A small water pump hums when it is bolted to a plastic shell. In this floor robot it stands upright in a cup instead, and one soft part between the two must hold it.

- Pump: a smooth round body 20 mm across, 32 g.
- Cup: 26.4 mm across at its rim, 24.4 mm where this lead-in ends, 1.7 mm down, and 24.2 mm at 8 mm depth.
- The pump's foot rests 12 mm below the rim, on hard plastic. The cup's floor is closed.
- It is pushed in by hand from above, stays put when the robot is turned over, and can be pulled out for service.
- Drips of water are likely.
- 60,000 a year.

A silicone ring can do the job: it is soft enough to keep much of the hum from the shell, and unharmed by water. A plain ring would grip too hard and trap air, so this one has grooves down its outside.

Its bore is 19.5 mm, so it stretches over the 20 mm pump. The stretch alone holds it with 1 N at most, so its outside is wetted with soapy water before both are pushed in; it then slides in the cup and not on the pump. The outside is 25 mm. Once stretched, it is about 2.7 mm thick at its ribs, and the gap to the cup is 2.1 to 2.2 mm, so it is squeezed by about a fifth. A plain ring squeezed like this would easily grip a 32 g pump, which weighs only 0.3 N upside down, but a hand could hardly pull it out. In soft silicone of 30 Shore A, with a modulus of about 1.1 MPa, a fifth of squeeze presses with at least 0.22 MPa, here on 460 mm² of wall. That would be 100 N, and with a friction of 0.5 to 1 it would take 50 to 100 N to pull the pump out. A plain ring would also plug the closed cup: on its way in it would squeeze the air below to under half its volume, which would push back with over 40 N.

So the outside has six grooves from top to bottom, 2 mm deep, which leave six ribs 3 mm wide on a wall of 0.75 mm. The ribs press on 108 mm² with 25 to 35 N, so 12 to 35 N pulls the pump out, and air passes between them. Drips pass too, and the closed cup would keep them, so I ask the shell's designer for a 5 mm drain hole at the low side of the cup's floor; a much smaller one would hold the water back. It may notch the plastic that the foot rests on, which has plenty left.

I make it 6 mm high. It fits below the cup's flared mouth and well above the pump's foot, so only the ring touches the cup's wall. The foot would still pass hum to the plastic it stands on. So once the pump is home and its hoses are on, it is drawn back up until it stays about 0.5 mm clear, and the ring alone carries it. This is done while the ring is still wet, as dry ribs would only give and spring back. The ring is put on 3.5 mm above the foot, so that it still ends up below the flare. It is moulded in liquid silicone and strips off its core by stretching, so the bore needs no draft.

The part in CadQuery (millimetres):

```python
"""Pump sleeve. It is stretched over the pump's motor, and the cup squeezes it by a fifth.

Its lower end lies on z = 0, which is 8 mm below the cup's rim once the pump is drawn back up.
"""

import cadquery as cq

PUMP_D = 20
PUMP_SLEEVE = (PUMP_D - 0.5, 25, 6)
RIBS, RIB_W, GROOVE_DEPTH = 6, 3, 2  # the grooves between the ribs ease the grip, and let air and drips pass


def ring(bore, outside, width):
    return cq.Workplane("XY").circle(outside / 2).circle(bore / 2).extrude(width)


def make_pump_sleeve():
    _, outside, height = PUMP_SLEEVE
    ribs = (
        cq.Workplane("XY")
        .polarArray(outside / 2, 0, 360, RIBS)
        .rect(3 * GROOVE_DEPTH, RIB_W)
        .extrude(height)
    )
    return (
        cq.Workplane("XY")
        .circle(outside / 2 - GROOVE_DEPTH)
        .extrude(height)
        .union(ribs)
        .intersect(ring(*PUMP_SLEEVE))
    )


result = make_pump_sleeve()
```
